The round lid of a steam steriliser is screwed down onto a flat flange. This ring has to keep the steam in. Heights are from the flange's sealing face, with the lid down; radii are from the lid's axis.

- Sealing face: flat, from radius 186 to 219 mm.
- Groove in the lid: its roof is at 10 mm. The inner wall, at radius 196 mm, ends at 5 mm. The outer wall ends at 1.5 mm and leans from radius 204 mm there to 204.8 mm at the roof.
- The ring must stay in the lid when the lid is lifted, and come out for replacement.
- At the design pressure of 2.3 bar, inside the ring, the lid rises by an estimated 1.1 mm. The joint must stay tight.
- Closing may take at most 5 kN over the whole ring.
- Saturated steam to 126 °C; monthly descaling.
- 2,000 a year.

The lid moves away just when the pressure is highest, so the ring must follow it. I give it a heel for first contact and a lip that the steam itself presses down.

Unsqueezed, the heel reaches 1.8 mm below the sealing face and the lip 1.6 mm. After the lid's rise of 1.1 mm, 0.7 and 0.5 mm remain. The lip runs 9 mm inward from the heel, to radius 187 mm. Steam reaches over it and adds 0.23 x π x (196² - 187²) = 2.5 kN.

The ring is compression moulded in silicone, which stands steam and descaling. A soft grade of 40 Shore A helps to keep closing within 5 kN, or 4 N per millimetre of ring; that is still to be tested. The lip ends in a 1.5 mm flat, since a feather edge would fill badly and tear.

At its widest the body is about 0.6 mm beyond the groove's mouth, so it snaps behind the leaning wall. Its narrower top leads it in, and it can be pulled out by hand.

The model, in OpenSCAD:

```openscad
// Lid seal. It snaps into the dovetail of the rim. Steam gets over the lip and
// presses it on the flange; lip and heel are drawn unsqueezed.

$fn = 360;

RIM_GAP = 1.5;
GROOVE = [196, 204, 10];
DOVETAIL = 0.8;
// heel and lip both stay pressed when 2.3 bar lift the lid by 1.1
SEAL_SQUEEZE = 1.8;
SEAL_CREST = 7.5;
LIP_R = 187;
LIP_PRESS = 1.6;
LIP_T = 1.5;

r0 = GROOVE[0];
r1 = GROOVE[1];
top = GROOVE[2];
crest = r1 + DOVETAIL * (SEAL_CREST - RIM_GAP) / (top - RIM_GAP);

rotate_extrude()
    polygon([
        [r0 + 1, top],
        [r1 - 2, top],
        [crest, SEAL_CREST],
        [r1, RIM_GAP],
        [r1 - 3, -SEAL_SQUEEZE],
        [r0 + 3, -SEAL_SQUEEZE],
        [r0, 0.5],
        [LIP_R, -LIP_PRESS],
        [LIP_R, LIP_T - LIP_PRESS],
        [r0, 3],
        [r0, SEAL_CREST]
    ]);
```
